Each of a motor's two cables has a 6 mm jacket that must be gripped and sealed to IP67 where it enters a hood, which makes 100,000 of these a year. The part sits round the cable between the end of the hood's spigot, 10 mm outside and 6.4 mm inside, and the floor of a screwed nut. Measured from the spigot's end with the nut tight, that floor is 3.4 mm away and 1.4 mm thick, with an 8 mm hole for the cable; the nut's inside narrows from 9.25 to 9.1 mm on the way. The motor's surface may reach 95 °C.

The nut must turn axial squeeze into pressure on the jacket, so this is a thick sleeve of moulded nitrile rubber. Its main part is 9 mm across and 4.1 mm long when free. The tight nut leaves 3.4 mm, so it is shortened by 0.7 mm, or 17%.

The 5.6 mm bore is 0.4 mm smaller than the jacket. It grips before the nut is turned, and the cable stretches the sleeve until it fills the nut. The free sleeve holds about 160 mm³ of rubber, and the closed nut leaves only some 130 to 140 mm³ round the cable. The rest must find its way into the gaps or the jacket must give, so whether the nut closes fully has to be tested.

A nose 7.8 mm across passes the nut's 8 mm hole and ends 0.5 mm outside it. The cable therefore bends against rubber and not against the hole's edge. The mould parts at the shoulder between the two diameters.

The part in OpenSCAD (millimetres):

```openscad
// Gland bush. Drawn free: the cable stretches it to fill the nut, which then shortens it against the spigot.

$fn = 96;

LUG_L = 1;
CABLE_D = 6;
GLAND_L = 7;
NUT_L = 10.6;
NUT_FRONT_T = 1.4;
NUT_GAP = LUG_L + 0.2;
BUSH_D = 9;
BUSH_BORE = CABLE_D - 0.4;
BUSH_SQUEEZE = 0.7;
BUSH_NOSE_D = 7.8;
BUSH_PROUD = 0.5;

NUT_FLOOR = NUT_L - NUT_FRONT_T;

start = GLAND_L - NUT_GAP - BUSH_SQUEEZE;
bore = BUSH_BORE / 2;
shoulder = NUT_FLOOR - start;
end = NUT_L + BUSH_PROUD - start;

// A quarter arc about (u, v), counterclockwise from angle a.
function quarter(u, v, r, a) =
    let (n = $fn / 4)
    [for (i = [0:n]) [u + r * cos(a + 90 * i / n), v + r * sin(a + 90 * i / n)]];

module bush(foot_r = 0.3, nose_r = 0.4) {
    rotate_extrude()
        polygon(concat(
            [[bore, 0]],
            quarter(BUSH_D / 2 - foot_r, foot_r, foot_r, -90),
            [[BUSH_D / 2, shoulder], [BUSH_NOSE_D / 2, shoulder]],
            quarter(BUSH_NOSE_D / 2 - nose_r, end - nose_r, nose_r, 0),
            [[bore, end]]
        ));
}

bush();
```
